Carrier for the four fans of a facade robot and their electronics. Positions (sideways, up) in mm from its middle.

- Behind it lie two level beams, 25 mm square, at heights ±300, with M5 bolts at ±16 sideways.
- Motors at (±260, ±300): 50 mm base, four M3 on a 32 circle, two of them level with the axis. Each gives 28 N of thrust and 0.6 N m. Its lead enters from behind, 11 inward and 20 toward mid-height.
- Wire guards, round each motor: four M3 on 76, at 45°.
- Speed controllers at (±62, ±75), M3 at ±38 above and below; terminal block in the middle, M3 at ±31.
- A cover, 380 × 684 with arched ends, closes over these: M3 at (±184, 0 and ±200).
- Sockets: M25 at (−84, 168), M16 at (−138, −8).
- The M3 screws, except the motors', go in from the front. Outdoors; 30 a year.

The beams behind the plate take the fans' thrust, so the plate mainly has to place things. Sheet of 1.5 mm 5052 is enough: laser-cut, edges broken, powder coated. Being aluminium, it also spreads the controllers' heat.

Its middle follows the cover's foot, so the cover is backed all round. Four pads, 96 wide, run out from it to the motors and end in a radius of 48, which leaves 10 beyond the guards' screws. Any further sheet would only stand in the fans' air.

Of each motor's four screws, the level pair passes through plate and beam and ties the motor to the beam. The other pair holds in the plate alone.

The sheet is too thin for threads. It therefore has 32 holes of 4.2 for clinch nuts, pressed in from behind: 16 for the guards, 8 for the controllers, 2 for the terminal block and 6 for the cover. Each motor's lead passes two 8 mm holes, one under the cover and one at the motor.

The model, in OpenSCAD:

```openscad
// Fan plate.

$fn = 180;

SIDES = [-1, 1];
CLEAR_M3 = 3.4;
CLEAR_M5 = 5.5;
CLINCH_HOLE_M3 = 4.2;  // for self-clinching nuts and standoffs
LUG_OUT = 6;
REAR_COILS = [[-130, 128], [-118, 32]];
REAR_COIL_R = [46, 20];
FAN_Y = 260;
FAN_Z = 300;
FAN_PLATE_T = 1.5;
FAN_PCD = 32;
FAN_PAD = 96;
ARM_BOLT_Y = 16;
COVER_HALF = 176;
COVER_CORNER = 262;
COVER_END = 328;
COVER_RIM = 14;
COVER_SCREWS = [for (y = [-184, 184], z = [-200, 0, 200]) [y, z]];
CAGE_SCREW_R = 38;
ESC = [36, 64, 15];
ESC_AT = [for (y = [-62, 62], z = [-75, 75]) [y, z]];
FAN_BUS = [48, 50, 22];
MOTOR_LEAD = [11, 20];
LEAD_HOLE = [50, 235];
LEAD_BUSH_D = 8;
ELBOW_L = 40;
COIL_ENDS = [1, -1];
FAN_SOCKETS = [for (i = [0, 1]) REAR_COILS[i] + COIL_ENDS[i] * [REAR_COIL_R[i], ELBOW_L]];
FAN_GLAND_D = [25, 16];  // power, signals
FANS = [for (sy = SIDES, sz = SIDES) [sy * FAN_Y, sz * FAN_Z]];

function on_circle(centre, d, count, start = 45) =
    [for (k = [0 : count - 1])
        let (a = start + 360 * k / count)
        centre + d / 2 * [cos(a), sin(a)]];

// Plain holes in the plate's outline.
module drill(points, d) {
    for (p = points) translate(p) circle(d = d);
}

// Where the screws of a lugged case stand: one at each end.
function lugs(size, at = [0, 0]) =
    [for (s = SIDES) at + [0, s * (size[1] / 2 + LUG_OUT)]];

ARM_BOLTS = [for (a = SIDES, b = SIDES) [a * ARM_BOLT_Y, b * FAN_Z]];

// The fan cover's outline.
module barrel(grow, corner = 30) {
    half = COVER_HALF + grow;
    side = COVER_CORNER + grow * 0.7;
    end = COVER_END + grow;
    rise = end - side;
    r = (half * half + rise * rise) / (2 * rise);  // of the bowed ends
    sweep = asin(half / r);
    steps = 96;
    bow = [for (i = [0 : steps])
        let (a = 90 - sweep + 2 * sweep * i / steps)
        [r * cos(a), end - r + r * sin(a)]];

    offset(r = corner + grow)
        offset(delta = -(corner + grow))
            polygon(concat(bow, [for (p = bow) -p]));
}

// Two of a motor's four M3 on 32: turn 0 through the arm, 90 through the plate only.
function fan_screws(turn) =
    [for (fan = FANS) each on_circle(fan, FAN_PCD, 2, turn)];

// Where a motor's lead leaves the cover, and where it comes up under the motor.
function lead_holes(fan) =
    let (sy = sign(fan[0]), sz = sign(fan[1]))
    [[sy * LEAD_HOLE[0], sz * LEAD_HOLE[1]],
     [fan[0] - sy * MOTOR_LEAD[0], fan[1] - sz * MOTOR_LEAD[1]]];

FAN_NUTS = concat(
    [for (at = ESC_AT) each lugs(ESC, at)],
    lugs(FAN_BUS),
    COVER_SCREWS,
    [for (fan = FANS) each on_circle(fan, 2 * CAGE_SCREW_R, 4)]
);

// An arm of the plate, from inside the cover's outline to the pad under a motor.
module fan_arm(fan) {
    middle = [fan[0] * 0.78, fan[1] * 0.88];
    hull() {
        translate(fan) circle(d = FAN_PAD);
        translate(2 * middle - fan) circle(d = FAN_PAD);
    }
}

linear_extrude(height = FAN_PLATE_T)
difference() {
    union() {
        barrel(COVER_RIM);
        for (fan = FANS) fan_arm(fan);
    }
    drill(ARM_BOLTS, CLEAR_M5);
    drill(concat(fan_screws(0), fan_screws(90)), CLEAR_M3);
    drill([for (fan = FANS) each lead_holes(fan)], LEAD_BUSH_D);
    for (i = [0, 1]) drill([FAN_SOCKETS[i]], FAN_GLAND_D[i] + 0.5);
    drill(FAN_NUTS, CLINCH_HOLE_M3);
}
```
